- Stands between two shelves of a desk organizer and keeps sorted envelopes apart. Four a desk, 240 a year.
- The envelopes are 105 x 241 mm and stand on their long edges. Users must be able to pinch one out from a full slot.
- Shelves: solid 12 mm boards, 228 mm deep, grain across the desk, facing faces 129 mm apart.
- Each shelf has a housing 12.2 mm wide and 3 deep, open at the rear and ending round, 6 mm behind the front edge.
- Neighbouring dividers stand at 79 mm centres.
- Hands brush the front edge daily. It is in full view when the desk is open.
- Wood moisture shifts 4% over the year; the joints are glued.

An envelope 241 long stands only 13 mm out of a 228 mm slot, which is little to grip. I cut a shallow arc 20 mm deep into the divider's front edge, so fingers reach 33 mm of paper at mid-height. The arc is 107 mm high and leaves 11 mm of straight edge at each shelf, where the joint shows.

The divider is 12 mm solid oak with upright grain, so that it moves in depth with the shelves it is glued to. It is 135 mm high, which is the 129 mm gap plus 3 mm into each housing.

A notch 3 high and 15 deep at each front corner clears the housing's round end. Arc and notches are cut in one routing. The front edge is then rounded to 2 mm on both faces, for the hands.

The model, in FreeCAD:

```python
"""Letter divider. Heights count from the desktop, where LETTER_Z and SHELF_Z are the middles of the two shelves; y counts back from their front edges."""

import math

import FreeCAD as App
import Part
from FreeCAD import Vector

EASE = 2  # radius of eased edges
ORG_D = 228
ORG_T = 12
DADO, NOTCH = 3, 15
LETTER_Z = 214
SHELF_Z = 355
SEAT = ORG_T / 2 - DADO  # from a board's middle to the floor of its housing
SCALLOP, SCALLOP_LAND = 20, 11
NOTCH_R = 2.5


def span(size, middle=0):
    return middle - size / 2, middle + size / 2


def point(z, y):
    return Vector(-ORG_T / 2, y, z)


def line(*points):
    return Part.makePolygon([point(z, y) for z, y in points])


def arc(*points):
    return Part.Arc(*[point(z, y) for z, y in points]).toShape()


start, end = LETTER_Z + SEAT, SHELF_Z - SEAT
low, high = span(SHELF_Z - LETTER_Z - ORG_T - 2 * SCALLOP_LAND, (SHELF_Z + LETTER_Z) / 2)
inset = NOTCH_R * (1 - math.sqrt(0.5))  # from a notch's sides to the middle of its rounded corner

# Tongued at each end, with a scalloped front
outline = Part.Wire([
    line((start + DADO, NOTCH - NOTCH_R), (start + DADO, 0), (low, 0)),
    arc((low, 0), ((low + high) / 2, SCALLOP), (high, 0)),
    line((high, 0), (end - DADO, 0), (end - DADO, NOTCH - NOTCH_R)),
    arc(
        (end - DADO, NOTCH - NOTCH_R),
        (end - DADO + inset, NOTCH - inset),
        (end - DADO + NOTCH_R, NOTCH),
    ),
    line(
        (end - DADO + NOTCH_R, NOTCH),
        (end, NOTCH),
        (end, ORG_D),
        (start, ORG_D),
        (start, NOTCH),
        (start + DADO - NOTCH_R, NOTCH),
    ),
    arc(
        (start + DADO - NOTCH_R, NOTCH),
        (start + DADO - inset, NOTCH - inset),
        (start + DADO, NOTCH - NOTCH_R),
    ),
])
piece = Part.Face(outline).extrude(Vector(ORG_T, 0, 0))


def front(edge):
    """The long edges of the front, scallop included."""
    middle = edge.valueAt((edge.FirstParameter + edge.LastParameter) / 2)
    return abs(middle.x) > 1 and round(middle.y) in (0, SCALLOP)


result = piece.makeFillet(EASE, [edge for edge in piece.Edges if front(edge)])
Part.show(result)
```
